Each track beam of a 300 kg slope mower hangs from the body on slanted struts of 50 × 30 mm section, and a short upright has to join every strut to the beam's vertical inboard face. The strut comes down and outward at 50 degrees to the horizontal; its centre line meets the upright's 44 mm above the beam's top and 15 mm inboard of the beam's face, and the beam is 50 mm wide and either 60 or 100 mm high. Its underside runs level; the front upright stands on the 60 mm part, and the rear one straddles the step up to 100 mm, with 11 mm of its width ahead of the step and its knee 44 mm above the higher part. At worst one upright carries the machine's whole weight, 2.9 kN at the beam's middle, together with 1.3 kN along the beam, in mud and wet grass; 1,200 are made a year.

Continuing the strut's own section makes the knee a plain mitre, so the leg is 50 × 30 × 4 tube in S235, sawn and welded. The strut leans 40 degrees from upright. A 20 degree cut on each piece gives matching faces.

The leg is 100 mm long on its centre line. With the knee 44 mm above the beam, 56 mm lie against the beam's side, which gives long upright welds and stays within a 60 mm beam. One weld is short: ahead of the step, the rear leg's front edge meets the beam over its lowest 16 mm only. That leg must therefore also be welded along its foot and along the beam's top edge. These two welds, 56 mm apart, take the weight's tilt with 2,900 × 25 / 56 = 1.3 kN each, or 14 MPa on 30 mm of weld with a 3 mm throat. The 50 mm side runs along the beam, where the track pulls.

The weight acts 40 mm outboard of the leg's middle: 2,900 × 40 / 4,656 = 25 MPa. The track's pull, at most 94 mm below the knee, adds 1,300 × 94 / 6,432 = 19 MPa. The low stress leaves a reserve for the welds and for shocks.

CAD program (CadQuery, mm):

```python
"""Strut leg, lying along x: its foot is at x = 0, its knee at x = 100, and +z faces the beam."""

import math
import cadquery as cq


def tan(a):
    return math.tan(math.radians(a))


POST = 30
STRUT_SLOPE = 50
STRUT_LEG = 100
STRUT_W = 50
STRUT_WALL = 4

STRUT_MITRE = (90 - STRUT_SLOPE) / 2

stock = STRUT_LEG + POST
bore = (
    cq.Workplane("YZ")
    .rect(STRUT_W - 2 * STRUT_WALL, POST - 2 * STRUT_WALL)
    .extrude(stock)
    .edges("|X")
    .fillet(0.5 * STRUT_WALL)
)
tube = (
    cq.Workplane("YZ")
    .rect(STRUT_W, POST)
    .extrude(stock)
    .edges("|X")
    .fillet(1.5 * STRUT_WALL)
    .cut(bore)
)

# Side view of the leg, with its knee end bevelled
reach = POST * tan(STRUT_MITRE)
side = (
    cq.Workplane("XZ")
    .polyline([
        (-POST, -POST),
        (STRUT_LEG - reach, -POST),
        (STRUT_LEG + reach, POST),
        (-POST, POST),
    ])
    .close()
    .extrude(STRUT_W, both=True)
)

result = tube.intersect(side)
```
